- Warm ceiling over closed sample tubes; it keeps vapour from condensing in their caps.
- Datum: centre of the lower face, lid shut.
- Caps end 8.4 below it and cover 71 x 45 with their hinges.
- Lid walls round it: 76.4 x 51.4 inside.
- Fixed to four bosses above, with M3 threads at (±32, ±17). Screw heads are 5.6 across and must not stand out below.
- A foil heater, 54 x 44, 10 W, is stuck to the upper face.
- Runs at 105 °C in damp air; wiped with ethanol.
- 3,000 a year; no money for a press tool.

The heater is smaller than the area of the caps, so the plate has to spread heat sideways. Aluminium sheet does that, and anodising protects it from damp and wiping.

At 73 x 48 mm it reaches past the caps all round and stays 1.7 mm clear of the lid's walls, which limits the heat that reaches them. The corners are rounded to 1 mm.

The screws set the thickness. A 90 degree countersink 6 mm across is 1.3 mm deep and leaves 0.7 mm of a 2 mm sheet under the head. Thinner sheet would leave almost nothing there.

Laser cutting needs no press tool. The four holes are then drilled to 3.4 mm and countersunk in a jig.

The part in CadQuery (millimetres):

```python
"""Lid plate."""

import cadquery as cq

M3_CLEAR = 3.4
PLATE_L = 73
PLATE_W = 48
PLATE_R = 1
PLATE_SCREWS = [(x, y) for x in (-32, 32) for y in (-17, 17)]
PLATE_T = 2
COUNTERSINK_D = 6

result = (
    cq.Workplane("XY")
    .box(PLATE_L, PLATE_W, PLATE_T, centered=(True, True, False))
    .edges("|Z")
    .fillet(PLATE_R)
    .faces("<Z")
    .workplane(origin=(0, 0, 0))
    .pushPoints(PLATE_SCREWS)
    .cskHole(M3_CLEAR, COUNTERSINK_D, 90)
)
```
